The hinged lid of a benchtop thermal cycler needs an outer cover, 1,500 a year, over a steel frame that takes all clamp force and a liner that closes underside and front. From the clamp knob's axis, and up from the housing's ledge, it meets four liner posts (±122 mm across, 74 forward; ±117, 57 back; tops 26 up; a 2.9 mm tapping screw comes up through each), the knob's 76 mm collar and 82 mm flange (top 39 up, rising under load), a 78 mm wide latch paddle whose rear edge, 82 forward and 41 up, a finger lifts, and a 144 mm wide hinge, axis 104 back and 16 up. It continues the housing's outline, 272 mm wide, from a raked seam in front (91 forward at the ledge, 108 forward at 38 up) to 114 back, opens 95 degrees, takes a 23 N push, encloses an 80 W heater and is wiped with ethanol; moulds over 200 mm long must be straight-pull.

With no clamp force to carry, the cover can be a 3 mm plastic shell. Injection moulding forms its outside, finger pocket and screw bosses in one piece. I chose PC-ABS in a V0 grade because a heater lies inside. The walls lean inward toward the top and every opening runs out to an edge or faces up or down, so the mould needs no slides.

The 77 mm hole passes the knob's collar but holds its flange in. The roof's underside would touch that flange, so a recess 1 mm deep lets it rise under load.

The pocket's floor lies 13 mm below the top, which leaves over 11 mm under the paddle for a finger, and sweeps up behind it.

At the back, a notch clears the hinge by about 1.5 mm on each side. The lower edge rises there at 16 degrees: its corner swings 13.6 mm below the hinge axis and clears the ledge at 16 mm. A level edge would swing 18 mm below and strike it.

The notch's top lies 29 mm above the ledge. With the lid open at 95 degrees, its outer edge comes round to 12.2 mm behind the hinge axis, and the back of the hinge block stands at 11.2 mm there, which leaves 1 mm between them. With the top at 28 mm, they would touch.

The part in build123d (millimetres):

```python
"""Lid cover, as it lies when shut. The front faces -Y; the clamp knob's axis stands at y = BLOCK_Y, and the housing's ledge lies at z = LEDGE."""

import math
from functools import cache
from build123d import *

WALL = 3
FORM = [  # height, half width, the same at the back, back, start of the cheek, corner of the nose (x, y), nose
    (5, 140, 136, 163, -55, 102, -189, -207),
    (60, 139, 134.5, 162, -55, 101, -187, -205),
    (112, 138, 132, 161, -55, 99, -183, -201),
    (167, 136, 128, 160, -52, 94, -172, -189),
    (215, 131, 122, 158, -46, 88, -158, -175)]
BACK_R, NOSE_R, EDGE_R = 43, 20, 6
TOP = 209
LEDGE = 167
SLOPE, RAKE = 29, 24.5  # display face from level, lid seam from upright
SEAM_Y, SEAM_Z, SEAM_GAP = -62.5, 205.5, 0.5
LID_GAP = 0.8  # the lid can be pushed this far past the catch
BACK = 157
BLOCK_Y = 46
COVER_HEEL = 16  # the cover's edge rises behind the hinge, to clear the shell as it opens
COVER_SCREWS, COVER_BOSS_Z = [(s * x, y) for x, y in ((122, -28), (117, 103)) for s in (1, -1)], 193
SCOOP_Y, SCOOP_Z, SCOOP_R, SCOOP_ANGLE = -26, 196, 16, 42  # the finger pocket's floor sweeps up to the top
COLLAR_R = 38
PADDLE_X = 39


def tan(angle):
    return math.tan(math.radians(angle))


def seam(z, back=0):
    """The point (y, z) of the raked seam between shell and lid."""
    return SEAM_Y + (SEAM_Z - z) * tan(RAKE) + back, z


def outline(points, radii=()):
    """A polygon with the corners (index, radius) rounded."""
    with BuildSketch() as s:
        with BuildLine():
            Polyline(*points, close=True)
        make_face()
        for i, r in radii:
            fillet(s.vertices().sort_by_distance(points[i])[0], r)
    return s.sketch


def across(points, radii=(), half=220):
    """A side view (y, z), drawn out to both sides."""
    with BuildPart() as p:
        with BuildSketch(Plane.YZ):
            add(outline(points, radii))
        extrude(amount=half, both=True)
    return p.part


def turned(points, radii=()):
    """A half section (r, z), revolved."""
    with BuildPart() as p:
        with BuildSketch(Plane.XZ):
            add(outline(points, radii))
        revolve(axis=Axis.Z)
    return p.part


def drafted(x, y, size, r, z0, z1, draft=1):
    """A rounded block of this size at z0 that narrows toward z1."""
    less = abs(z1 - z0) * tan(draft)
    with BuildPart() as p:
        for z, d in ((z0, 0), (z1, less)):
            with BuildSketch(Plane((x, y, z))):
                RectangleRounded(size[0] - 2 * d, size[1] - 2 * d, r)
        loft(ruled=True)
    return p.part


def peg(x, y, d, z0, z1, draft=0.75):
    """A round boss or core pin, d across at z0, that narrows toward z1."""
    return Pos(x, y) * turned([(0, z0), (d / 2, z0), (d / 2 - abs(z1 - z0) * tan(draft), z1), (0, z1)])


def boss(x, y, d, tip, root, pilot, floor):
    """A screw boss with its cored pilot hole."""
    flare = abs(root - tip) * tan(0.75)
    return Pos(x, y) * turned([(0, root), (d / 2 + flare, root), (d / 2, tip), (pilot / 2 + 0.07, tip), (pilot / 2 - 0.07, floor), (0, floor)])


def plan(z, half, rear_half, back, cheek, corner_x, corner_y, nose, inset=0):
    with BuildSketch() as s:
        with BuildLine():
            Polyline((-half, cheek), (-rear_half, back), (rear_half, back), (half, cheek))
            for side in (1, -1):
                TangentArc((side * half, cheek), (side * corner_x, corner_y), tangent=(side * (half - rear_half), cheek - back))
            ThreePointArc((corner_x, corner_y), (0, nose), (-corner_x, corner_y))
        make_face()
        fillet(s.vertices().group_by(Axis.Y)[0], NOSE_R)
        fillet(s.vertices().group_by(Axis.Y)[-1], BACK_R)
        if inset:
            offset(amount=-inset)
    return Pos(0, 0, z) * s.face()


def rim(part, faces):
    return [e for e in part.edges() if sum(e in f.edges() for f in faces) == 1]


@cache
def form(inset=0):
    """Shell and shut lid as one body; with an inset, the room inside."""
    face, top = SEAM_Z - inset * math.hypot(1, tan(SLOPE)), TOP - inset
    side = [(-220, 0), (-220, face - (220 + SEAM_Y) * tan(SLOPE)), (SEAM_Y + (top - face) / tan(SLOPE), top), (129 - inset * 0.2, top), (180 - inset * 0.2, top - 20), (180, 0)]
    with BuildPart() as p:
        loft([plan(*row, inset) for row in FORM])
        add(across(side, [(2, 25 - inset), (3, 120 - inset)]), mode=Mode.INTERSECT)
        fillet(rim(p.part, [f for f in p.faces() if f.normal_at().Z > 0.7]), EDGE_R - inset)
    return p.part


def cover_open():
    """All that lies under and before the cover's edge, with the notch for the hinge."""
    edge = across([seam(230, SEAM_GAP), seam(LEDGE + LID_GAP, SEAM_GAP), (140, LEDGE + LID_GAP), (190, LEDGE + LID_GAP + 50 * tan(COVER_HEEL)), (190, -9), (-240, -9), (-240, 230)], [(1, 2.6)])
    return edge + drafted(0, BACK + 5, (148, 30), 1, LEDGE - 5, 196)  # the notch's top clears the back of the hinge block when the lid is open


def cover_room():
    """The recess leaves the knob's flange room to rise under the clamp's load"""
    return form(WALL) + peg(0, BLOCK_Y, 2 * COLLAR_R + 9, TOP - WALL - 1, TOP - WALL + 1)


def scoop(wall=0):
    """All that lies over the floor of the finger pocket."""
    y, z = SCOOP_Y + wall * tan(SCOOP_ANGLE / 2), SCOOP_Z - wall
    rise = TOP - SCOOP_Z - 0.4
    crest = y + rise / tan(SCOOP_ANGLE)
    return across([(-90, z), (y, z), (crest, z + rise), (crest + 20, z + rise + 2), (crest + 20, TOP + 9), (-90, TOP + 9)], [(1, SCOOP_R + wall), (2, 10 - wall)])


def cover_ribs():
    return [drafted(0, -26, (2 * PADDLE_X + 9, 35), 3, TOP - 2, SCOOP_Z - 4, 3) & scoop(2.5),
            *(boss(x, y, 6.2, COVER_BOSS_Z, TOP - 2, 2.3, TOP - WALL - 0.5) for x, y in COVER_SCREWS)]


def cover_cuts():
    with BuildPart() as pocket:
        add(drafted(0, -40, (2 * PADDLE_X + 3.5, 90), 5, TOP + 6, SCOOP_Z - 1, 2))
        add(scoop(), mode=Mode.INTERSECT)
        fillet(rim(pocket.part, [f for f in pocket.faces() if f.normal_at().Z < -0.5]), 3)
    return [pocket.part + drafted(0, -55, (2 * PADDLE_X + 1.8, 41), 0.5, 203, 192), peg(0, BLOCK_Y, 2 * COLLAR_R + 1.2, TOP + 1, TOP - 4)]


body = form()
room = cover_room()
beyond = cover_open()
ribs = cover_ribs()
cuts = cover_cuts()

with BuildPart() as p:
    add(body)
    add(beyond, mode=Mode.SUBTRACT)
    add(room, mode=Mode.SUBTRACT)
    add(ribs)
    add(cuts, mode=Mode.SUBTRACT)

result = p.part
```
